- This part closes the rear of a welding robot's base and carries the two connectors through which its motor and encoder cables enter.
- Datum: the centre of the base's machined rear face, 150 mm wide and 130 high. The face has a window of 122 × 104 mm and four M5 threads on 132 × 114 mm. A gasket lies between.
- Two heavy-duty connectors stand upright at x = ±39. Each needs an opening of 35 × 82 mm, has a flange of 43 × 113 mm, and is held by four M4 screws on 32 × 103 mm.
- An M6 earth screw goes in from inside, where the lug must fit within the window and between the connectors.
- The floor lies 80 mm below the datum.
- Load: plugs pushed, locked and pulled by hand. Shop dust and spatter outside.
- The plate comes off with its connectors wired. 400 a year.

A flat plate does the whole job, so it is laser-cut from S235 and tapped in a jig, with no bend or weld. Steel takes the M4 threads directly: 6 mm of thickness is one and a half diameters. No nuts are needed behind the connectors, where the cables lie.

The plate measures 168 × 146 mm, so it covers the whole machined face and overhangs it by 8 to 9 mm, and it still clears the floor by 7 mm. Its four 5.5 mm holes lie just outside the connectors' flanges. An M5 head clears a flange by about 1 mm sideways, so the plate can be unscrewed with both connectors in place.

The earth thread sits at x = 0, 45 mm below the centre. The gap between the two openings is 43 mm wide, and the lug's ring still lies inside the window. The plate is tumbled and powder-coated; the earth point needs bare metal.

CAD program (CadQuery, mm):

```python
"""Connector plate."""

import cadquery as cq

CLEAR = {2: 2.4, 3: 3.4, 4: 4.5, 5: 5.5, 6: 6.6, 8: 9, 10: 11, 12: 13.5, 16: 18}  # ISO 273 medium
PLATE = (168, 146, 6)  # connector plate
PLATE_SCREWS = (132, 114)
# motor and encoder connectors, size 16B
SOCKET_SPOTS = [(-39, 0), (39, 0)]
SOCKET_HOLE = (35, 82, 2)  # width, height and corner radius
SOCKET_SCREW_SPACING = (32, 103)
EARTH_AT = (0, -45)


def corners(w, h):
    return [(w / 2, h / 2), (-w / 2, h / 2), (-w / 2, -h / 2), (w / 2, -h / 2)]


SOCKET_SCREWS = [(x + u, y + v) for x, y in SOCKET_SPOTS for u, v in corners(*SOCKET_SCREW_SPACING)]

socket_holes = (
    cq.Workplane("XY")
    .pushPoints(SOCKET_SPOTS)
    .rect(*SOCKET_HOLE[:2])
    .extrude(PLATE[2])
    .edges("|Z")
    .fillet(SOCKET_HOLE[2])
)

plate = (
    cq.Workplane("XY")
    .box(*PLATE, centered=(True, True, False))
    .edges("|Z")
    .fillet(8)
    .cut(socket_holes)
    .faces(">Z")
    .workplane(origin=(0, 0, PLATE[2]))
    .pushPoints(corners(*PLATE_SCREWS))
    .hole(CLEAR[5])
    .pushPoints(SOCKET_SCREWS)
    .hole(4)
    .pushPoints([EARTH_AT])
    .hole(6)
)

result = plate
```
